This housing links a robot's forearm to its tilting tool head and holds two motors. Datum: the tilt axis, x forward along the forearm.

- Rear: a gearbox output at x -296, with a 62 mm pilot 3 mm high, eight M4 threads and a hole for a 4 mm dowel on a 46 mm circle. The dowel is pressed into this housing and slides into the output. Its 95 mm flange needs covering; the forearm ends at x -319.
- Front: the head, an 84 mm barrel with a 69 mm nose reaching 80 mm out, swings 120° either way. One side bolts on by eight M3 on a 50 mm circle, 35 mm from the centre line; the other runs in a 52 × 7 mm ball bearing.
- Motors 52 mm square and 76 mm long lie across. Belts on opposite outer sides span 114 and 189 mm. Each motor hangs on a plate held by four M4 screws, 72 × 40 mm apart.
- The tilt drive's 40 mm bearing cartridge passes through the bolted side. A cable tube's 34 mm hub sits in the rear wall, with its flange under the M4 screws.
- The tilt's end stop, a polyurethane buffer with a 59 mm shank, is pressed into a 58 mm hole behind the head.
- M8 × 1 zeroing gauges at the rear joint and at the tilt; an M6 earth screw inside.
- The M4 screws must stay reachable on the finished wrist.
- Rear joint: 58 N m bending, 74 N m twist.
- Light weight; coolant splash; 1,000 a year.

Motor room, fork and neck in one piece keep the bearing seats true to each other. The shape is hollow with many openings, so I sand cast it in A356 over a core and mill the seats. Side walls of about 6.5 mm beside the motors suit the casting and save weight.

At the rear, a skirt of 98 mm bore covers the gearbox flange and stops 1 mm from the forearm. Bending loads the worst M4 screw with about 58,000 × 54 / 9,800 = 320 N, far below its preload.

The fork's floor is 14 mm thick with a 58 mm opening, through which a driver reaches the M4 screws before the head is fitted. The end stop then closes it. A second 58 mm hole in the side serves later, and a plug keeps coolant out of it.

The bearing seat is 52.01 mm, so the outer ring can float while the bolted side locates the head. Shallow bays on both cheeks make room for the pulleys, inside flat faces for covers.

The part in CadQuery (millimetres):

```python
"""Wrist body. A4 is the robot's axis at the rear joint, A5 the tilt and A6 the turn of the tool."""

import math
import cadquery as cq

FOREARM_L = 660
DRAFT, STOCK = 1.5, 3  # of the castings
SLOPE = math.tan(math.radians(DRAFT))
PLAY = 0.03  # a spigot is this much under its seat
PITCH = {3: 0.5, 4: 0.7, 5: 0.8, 6: 1, 8: 1.25, 10: 1.5, 12: 1.75, 16: 2}
CLEAR = {3: 3.4, 4: 4.5, 5: 5.5, 6: 6.6, 8: 9, 10: 11, 16: 18}


def polar(radius, angle):
    return (radius * math.cos(math.radians(angle)), radius * math.sin(math.radians(angle)))


def bolt_circle(diameter, count, start=0):
    return [polar(diameter / 2, start + 360 * k / count) for k in range(count)]


def corners(width, height, x=0, y=0):
    return [(x + i * width / 2, y + j * height / 2) for i, j in ((1, 1), (-1, 1), (-1, -1), (1, -1))]


ROLL_UNIT = dict(flange=95, out=19, output=62, out_pcd=46, out_n=8, input=34)
ROLL_PILOT, ROLL_DOWEL = 3, polar(ROLL_UNIT["out_pcd"] / 2, 180 / ROLL_UNIT["out_n"])  # they place the wrist on the A4 output
ROLL_DOWEL_D = 4
ROLL_DOWEL_DEPTH = 8
NECK_X = 341
NECK_R = 54
CUP_FLANGE = 4
WRIST_BACK, WRIST_FLANGE_T = NECK_X + 1 - FOREARM_L, 12
WRIST_SEAT_X = NECK_X + CUP_FLANGE + ROLL_UNIT["out"] - FOREARM_L
WRIST_ROWS = [(WRIST_BACK - STOCK, NECK_R, NECK_R, 2), (-285, 54, 55, 2.2), (-240, 50, 58, 3.4), (-180, 47, 60, 4.6), (-60, 45.5, 60, 5), (45, 45, 60, 5)]
WRIST_PADS = [(-204, 51, 50, 24), (-243, 53.5, 38, 34)]  # x, top, length and width of the stepped pad on its side
FORK_GAP, FORK_FLOOR, CHEEK_Z, BAY_Z = 37, -68, 48, 43  # raw inner face, floor, cover face and belt bay of the fork
FORK_FLOOR_Y, FORK_FLOOR_T = 36.5, 14  # where the floor's slopes begin, and its thickness
BAY_W, BAY_BACK, MOTOR_WINDOW = 64, -238, 58
WRIST_COVER_BACK = -245
WRIST_COVER_SCREWS = [(x, y) for x in (-4, -76, -148, -220) for y in (-35.5, 35.5)]
ACCESS_D = 58  # way for the driver to the A4 screws
BELT_PITCH = 3
PULLEY_TEETH = 24
BELT_TEETH = {"A5": 100, "A6": 150}
BELT_SPAN = {axis: (teeth - PULLEY_TEETH) * BELT_PITCH / 2 for axis, teeth in BELT_TEETH.items()}
MOTOR_PLATE_SCREWS = corners(72, 40)
TRUNNION_S = 35
THIN_BEARING = (40, 52, 7)
FORK_SEAT_D = THIN_BEARING[1] + 0.01
TILT_SCREWS = bolt_circle(50, 8, 22.5)
A5_GAUGE = (-28, 22)


def section(x, y, z, n, slope):
    """The outline across X at x, y and z to each side of the axis. n: 2 an ellipse, 3 full, 6 nearly square. Both halves lean in from the middle by slope, the draft."""
    lean, edges = min(slope * z, 0.6 * y), []
    for high in (z, -z):
        fine = []
        for k in range(401):
            t = k * math.pi / 400
            rise = math.sin(t) ** (2 / n) if 0 < k < 400 else 0
            across = math.copysign(abs(math.cos(t)) ** (2 / n), math.cos(t))
            fine.append(cq.Vector(x, (y - lean * rise) * across, high * rise))
        run = [0]
        for a, b in zip(fine, fine[1:]):
            run.append(run[-1] + (b - a).Length)
        points = [fine[0]]
        for k in range(1, 12):
            s = run[-1] * k / 12
            i = sum(r <= s for r in run) - 1
            points.append(fine[i] + (fine[i + 1] - fine[i]) * ((s - run[i]) / (run[i + 1] - run[i])))
        points.append(fine[-1])
        ways = [cq.Vector(0, -lean, way * high).normalized() * (run[-1] / 12) for way in (1, -1)]
        edges.append(cq.Edge.makeSpline(points, tangents=ways, parameters=[float(k) for k in range(13)], scale=False))
    return cq.Wire.assembleEdges(edges)


def rounded(row, depth, how):
    """Rows that close the far end over depth: a barrel about "z" (which narrows at its tip, for draft), or "flat" with an edge of that radius."""
    x, y, z, n = row
    out = []
    for f in (1, 0.99, 0.97, 0.93, 0.87, 0.8, 0.7, 0.6, 0.5, 0.4, 0.3, 0.2, 0.12):
        fy, fz = {"z": (f, 1 - (1 - f) ** 4 * 1.3), "flat": (1, 1)}[how]
        edge = depth * (1 - f) if how == "flat" else 0
        out.append((x - depth * (1 - math.sqrt(1 - f * f)), y * fy - edge, z * fz - edge, n))
    return out


def even(rows):
    """Rows at even steps, on curves that pass through the given ones and never overshoot them: a loft through uneven sections bulges."""
    steps = [math.hypot(b[0] - a[0], max(abs(b[1] - a[1]), abs(b[2] - a[2]))) for a, b in zip(rows, rows[1:])]
    rates = [[(v - u) / h for u, v in zip(a, b)] for a, b, h in zip(rows, rows[1:], steps)]
    slopes = [rates[0], *([2 * p * q / (p + q) if p * q > 0 else 0 for p, q in zip(a, b)] for a, b in zip(rates, rates[1:])), rates[-1]]
    out, count = [], min(max(round(sum(steps) / 15), 20), 40)
    for i in range(count):
        s, k = i * sum(steps) / (count - 1), 0
        while k < len(steps) - 1 and s > steps[k]:
            s, k = s - steps[k], k + 1
        t, h = s / steps[k], steps[k]
        out.append([(1 + 2 * t) * (1 - t) ** 2 * a + t * (1 - t) ** 2 * h * p + t * t * (3 - 2 * t) * b + t * t * (t - 1) * h * q
                    for a, b, p, q in zip(rows[k], rows[k + 1], slopes[k], slopes[k + 1])])
    return out


def body(rows, depth, how):
    """A smooth solid along X through rows (x, y, z, n), cut square at its first end and closed over depth at its last."""
    rows = even(rows[:-1] + rounded(rows[-1], depth, how))
    wires = []
    for k, row in enumerate(rows):
        a, b = rows[max(k - 1, 0)], rows[min(k + 1, len(rows) - 1)]
        steep = min(math.hypot(1, abs(b[1] - a[1]) / (b[0] - a[0])), 4)
        wires.append(section(*row, SLOPE * steep))
    return cq.Workplane(obj=cq.Solid.makeLoft(wires))


def facing(side, x=0, y=0, z=0):
    """A work plane through a point that looks along "+X", "-Y" and so on."""
    normal = tuple(int(side[0] + "1") * (side[1] == axis) for axis in "XYZ")
    return cq.Plane((x, y, z), (0, 1, 0) if side[1] == "X" else (1, 0, 0), normal)


def turned(profile, plane=cq.Plane.XY()):
    """The solid of a half section, given as (radius, height), about the plane's normal."""
    solid = cq.Workplane("XZ").polyline(profile).close().revolve(360, (0, 0, 0), (0, 1, 0))
    return solid.val().moved(cq.Location(plane))


def rod(d, low, high, plane):
    return turned([(0, low), (d / 2, low), (d / 2, high), (0, high)], plane)


def round_rect(width, height, radius):
    return cq.Sketch().rect(width, height).vertices().fillet(radius)


def pad(x, y, width, height, radius, end):
    """A cast pad with round corners along Z, end to each side of the parting, with draft away from it."""
    less = SLOPE * end
    small = round_rect(width - 2 * less, height - 2 * less, radius - less)
    return (
        cq.Workplane("XY", origin=(x, y, 0))
        .placeSketch(
            small.moved(cq.Location(cq.Vector(0, 0, -end))),
            round_rect(width, height, radius),
            small.moved(cq.Location(cq.Vector(0, 0, end))),
        )
        .loft(ruled=True)
    )


def placed(tool, plane, spots):
    return [tool.moved(cq.Location(plane) * cq.Location(cq.Vector(x, y, 0))) for x, y in spots]


def hole(plane, d, depth=0, stock=0, lead=0, spots=((0, 0),)):
    """A round machined feature: depth below the plane, stock of metal above it, the lead-in chamfer."""
    r = d / 2
    mouth = [(r + lead, 0), (r, -lead)] if lead else [(r, stock)]
    return placed(turned([(0, stock), *mouth, (r, -depth), (0, -depth)]), plane, spots)


def seat(plane, d, depth, lead=0.5):
    return hole(plane, d, depth, lead=lead)


def tapped(plane, spots, d, depth, pitch=0):
    pitch = pitch or PITCH[d]
    core, deep = round(d - pitch + 0.01, 1), depth + 2 * pitch  # of the hole that is drilled for a thread
    return placed(turned([(0, 0), (d / 2, 0), (d / 2, -depth), (core / 2, -depth), (core / 2, -deep), (0, -deep)]), plane, spots)


def flat(plane, width, height, radius, stock):
    """A face that is milled flat all over, or a pocket with walls."""
    return [cq.Workplane(plane).placeSketch(round_rect(width, height, radius)).extrude(stock).val()]


A4_GAUGE_SEAT, A5_GAUGE_SEAT = facing("-Y", WRIST_BACK + 8, -NECK_R - 3), facing("-Z", *A5_GAUGE, -BAY_Z)
WRIST_HAND_HOLE = facing("-Y", -250, -47)  # a key reaches the A4 screws here, so that the unplugged wrist comes off whole
WRIST_EARTH = facing("-Y", -250, -47 + 80)  # a boss on the far wall


def wrist_skin():
    skin = body(WRIST_ROWS, 45, "z")
    for y, z in corners(101, 101):  # scallops where the round neck runs into the square body
        skin = skin.cut(turned([(0, -300), (12, -296), (16, -280), (16, -262), (12, -250), (0, -248)], facing("+X", 0, y, z)))
    for side in (-1, 1):  # the cheeks are flat under the covers
        skin = skin.cut(
            cq.Workplane("XZ")
            .polyline([(60, side * (CHEEK_Z + 2)), (WRIST_COVER_BACK - 1, side * (CHEEK_Z + 2)), (WRIST_COVER_BACK - 9, side * 70), (60, side * 70)])
            .close()
            .extrude(60, both=True)
        )
    for x, top, length, width in WRIST_PADS:
        skin = skin.union(pad(x, top - 5, length, 10, 4, width / 2))
    return skin.union(pad(A4_GAUGE_SEAT.origin.x, 1 - NECK_R, 18, 11, 2, 9))


def fork_core():
    # the floor slopes back where the nose swings past
    floor = (
        cq.Workplane("XY")
        .polyline([(FORK_FLOOR, -FORK_FLOOR_Y), (FORK_FLOOR - 24, -58), (60, -58), (60, 58), (FORK_FLOOR - 24, 58), (FORK_FLOOR, FORK_FLOOR_Y)])
        .close()
        .extrude(FORK_GAP + 1, both=True)
    )
    return (
        cq.Workplane("XY")
        .box(148, 2 * 58, 2 * FORK_GAP, centered=(False, True, True))
        .translate((FORK_FLOOR - 20, 0, 0))
        .edges("|Y")
        .edges("<X")
        .fillet(24)
        .intersect(floor)
        .cut(turned([(0, TRUNNION_S - 1.5), (28, TRUNNION_S - 1.5), (30, FORK_GAP), (0, FORK_GAP)]))
        .cut(turned([(0, TRUNNION_S - 0.5), (30, TRUNNION_S - 0.5), (32, FORK_GAP), (0, FORK_GAP)], facing("-Z")))
    )


def wrist_core():
    back = WRIST_SEAT_X + WRIST_FLANGE_T + 1
    core = body([(back, 40, 36, 2.6), (-240, 41, 36.5, 4), (-180, 40.5, 36.5, 6), (FORK_FLOOR - FORK_FLOOR_T, 39, 36.5, 6)], 8, "flat")
    for span in BELT_SPAN.values():
        core = core.union(pad(-span, 0, MOTOR_WINDOW + 2, MOTOR_WINDOW + 1, 6, CHEEK_Z + 4))
    rear = WRIST_SEAT_X - ROLL_PILOT - STOCK
    return (
        core.cut(rod(16, -12, 2, WRIST_EARTH))
        .union(turned([(0, WRIST_BACK - 6), (46, WRIST_BACK - 6), (45, rear), (14, rear), (14, back + 4), (0, back + 4)], facing("+X")))
        .union(rod(ACCESS_D - 2 * STOCK, FORK_FLOOR - FORK_FLOOR_T - 8, FORK_FLOOR + 2, facing("+X")))
    )


def wrist_cuts():
    rear, floor, cuts = facing("-X", WRIST_SEAT_X - ROLL_PILOT), facing("+X", FORK_FLOOR), []
    for axis, side, sign in (("A5", "+Z", 1), ("A6", "-Z", -1)):
        bay = facing(side, z=sign * BAY_Z)
        # cover face, belt bay and pulley bay
        cuts += flat(facing(side, (WRIST_COVER_BACK + 59) / 2, 0, sign * CHEEK_Z), 61 - WRIST_COVER_BACK, 110, 8, 16)
        cuts += flat(facing(side, BAY_BACK / 2, 0, sign * BAY_Z), -BAY_BACK, BAY_W, 8, CHEEK_Z - BAY_Z)
        cuts += flat(facing(side, -8, 0, sign * BAY_Z), BAY_W + 16, BAY_W, BAY_W / 2 - 1, CHEEK_Z - BAY_Z)
        # cover threads and motor plate threads
        cuts += tapped(facing(side, z=sign * CHEEK_Z), WRIST_COVER_SCREWS, 3, 8)
        cuts += tapped(bay, [(x - BELT_SPAN[axis], y) for x, y in MOTOR_PLATE_SCREWS], 4, 9)
    top, bottom, joint = facing("+Z", z=BAY_Z), facing("-Z", z=-BAY_Z), facing("-X", WRIST_SEAT_X)

    # A5 screw holes
    cuts += hole(top, CLEAR[3], 11, spots=TILT_SCREWS)
    # fork bearing seat and bearing boss face
    cuts += seat(bottom, FORK_SEAT_D, 10)
    cuts += hole(facing("-Z", z=-TRUNNION_S - 1), 68, 3)
    # cartridge seat and its chamfered mouth: it is bored from its other end
    cuts += seat(facing("-Z", z=TRUNNION_S - 1.5), THIN_BEARING[0] + PLAY, 10.5, lead=0)
    cuts += seat(top, THIN_BEARING[0] + PLAY, 1)
    # rear rim and skirt
    cuts += flat(facing("-X", WRIST_BACK), 2 * NECK_R + 12, 2 * NECK_R + 12, 4, STOCK + 1)
    cuts += hole(rear, ROLL_UNIT["flange"] + 3, stock=WRIST_SEAT_X - WRIST_BACK)
    # A4 output seat and tube flange seat
    cuts += seat(rear, ROLL_UNIT["output"], ROLL_PILOT, lead=0.8)
    cuts += seat(joint, ROLL_UNIT["input"], WRIST_FLANGE_T + 2)
    # A4 screw holes, dowel hole and screw face
    cuts += hole(joint, CLEAR[4], WRIST_FLANGE_T + 2.5, spots=bolt_circle(ROLL_UNIT["out_pcd"], ROLL_UNIT["out_n"]))
    cuts += hole(joint, ROLL_DOWEL_D - PLAY, ROLL_DOWEL_DEPTH, spots=[(ROLL_DOWEL[0], -ROLL_DOWEL[1])])
    cuts += hole(facing("-X", WRIST_SEAT_X + WRIST_FLANGE_T), 56, 4)
    # A4 gauge seat and thread, A5 gauge thread
    cuts += hole(A4_GAUGE_SEAT, 14, stock=5)
    cuts += tapped(A4_GAUGE_SEAT, [(0, 0)], 8, 10.5, pitch=1)
    cuts += tapped(A5_GAUGE_SEAT, [(0, 0)], 8, 9, pitch=1)
    # driver's way
    cuts += hole(floor, ACCESS_D, FORK_FLOOR_T + 2)
    # plug seat and hand hole
    cuts += hole(WRIST_HAND_HOLE, ACCESS_D + 12, stock=9)
    cuts += seat(WRIST_HAND_HOLE, ACCESS_D, 14)
    # earth seat and thread
    cuts += hole(WRIST_EARTH, 18, stock=STOCK)
    cuts += tapped(WRIST_EARTH, [(0, 0)], 6, 11)
    # A5 output face
    cuts += hole(facing("-Z", z=TRUNNION_S - 3), 62, 3)
    return cuts


wrist = wrist_skin().cut(fork_core()).cut(wrist_core())

result = cq.Workplane(obj=wrist.val().cut(*wrist_cuts()).clean())
```
